One bearing of a beading machine is hidden under the hood, and has to be greased weekly from outside. I need the line that leads there.

Start from the mouth, where an M6 grease nipple screws in. The line runs straight back, parallel to the shaft, and passes a 3 mm sheet wall 20 mm behind the mouth through a 14 mm hole. The bearing plate's port is 217 mm behind the mouth. It lies in the plate's edge, 90 mm to the side, faces the line squarely, and is threaded M10 x 1, 10 mm deep. A gear case stands 39 mm to that same side of the line and ends 10 mm short of the port.

A hand gun can reach 400 bar. The plate is fitted with the line already in it, and shifts a little as it is aligned. 60 a year.

A single bent tube reaches the port with no joint on the way. I use S235 tube, 10 mm outside and 5 mm inside. The thick wall takes an M6 thread for the nipple at one end and an M10 x 1 thread outside at the other. At 400 bar the weakest place, the tapped mouth, sees about 85 MPa.

There is one right-angle bend of 20 mm radius, tight enough to pass round the end of the gear case. The first leg is 217 mm long. The second is 98 mm, of which 8 mm screws into the plate.

The port is 10 mm deep, so the tube does not bottom. It can stop wherever its long leg points the right way, and sealant closes the thread. In the sheet wall it has 2 mm of play all round, which lets the plate settle. It is zinc plated.

CAD program (build123d, mm):

```python
"""Tail grease pipe. Screwed into the bearing plate's edge with sealant."""

import math
from build123d import *

FOAM_T = 6
FOAM_SQUEEZE = 2
HOOD_X = 282
NIPPLE_THREAD = 6
TAIL_T = 20
X_MOTOR = 468
MOTOR_BOSS_L = 25
X_TAIL = X_MOTOR + MOTOR_BOSS_L - FOAM_T + FOAM_SQUEEZE - TAIL_T  # the bearing plate's front
PLATE_HEAD_W = 150
GREASE_PIPE = 10
GREASE_PIPE_BORE = 5
GREASE_PIPE_R = 20
GREASE_PIPE_TAP_L = 8
X_GREASE = HOOD_X - 20  # the line's mouth, in front of the sheet wall at HOOD_X
TAIL_GREASE_AT = (165, 860)
TAIL_PIPE_IN = 8
RISING = (Align.CENTER, Align.CENTER, Align.MIN)
PX = (1, 0, 0)
PZ = (0, 0, 1)


def aim(at, way, x=None):
    """The place at a point whose z axis points the given way."""
    return Location(Plane(origin=at, x_dir=x or (PZ if abs(way[0]) > 0.9 else PX), z_dir=way))


def drill(places, way, diameter, depth):
    """Holes in the piece that is being built."""
    with Locations(*[aim(at, way) for at in places]):
        Cylinder(diameter / 2, depth, align=RISING, mode=Mode.SUBTRACT)


def bent_line(corners, radius):
    """The centre line of a pipe or hose: straights between the corners, joined by bends of one radius."""
    corners, edges = [Vector(p) for p in corners], []
    start = corners[0]
    for before, corner, after in zip(corners, corners[1:], corners[2:]):
        back, on = (before - corner).normalized(), (after - corner).normalized()
        half = math.radians(back.get_angle(on)) / 2
        reach, middle = radius / math.tan(half), corner + (back + on).normalized() * radius * (1 / math.sin(half) - 1)
        edges += [Edge.make_line(start, corner + back * reach), Edge.make_three_point_arc(corner + back * reach, middle, corner + on * reach)]
        start = corner + on * reach
    return Wire([*edges, Edge.make_line(start, corners[-1])])


def pipe_section(line, outside, bore):
    with BuildSketch(Plane(origin=line @ 0, z_dir=line % 0)) as sketch:
        Circle(outside / 2)
        Circle(bore / 2, mode=Mode.SUBTRACT)
    return sketch.sketch


TAIL_PIPE = (X_TAIL + TAIL_T / 2 - X_GREASE, TAIL_GREASE_AT[0] - PLATE_HEAD_W / 2 + TAIL_PIPE_IN)


def grease_pipe(length, leg):
    """Its nipple is screwed in at the origin; it runs along z and turns to +x."""
    line = bent_line([(0, 0, 0), (0, 0, length), (leg, 0, length)], GREASE_PIPE_R)
    with BuildPart() as part:
        sweep(pipe_section(line, GREASE_PIPE, GREASE_PIPE_BORE), line)
        drill([(0, 0, 0)], PZ, NIPPLE_THREAD, GREASE_PIPE_TAP_L)
    return part.part


result = grease_pipe(*TAIL_PIPE)
```
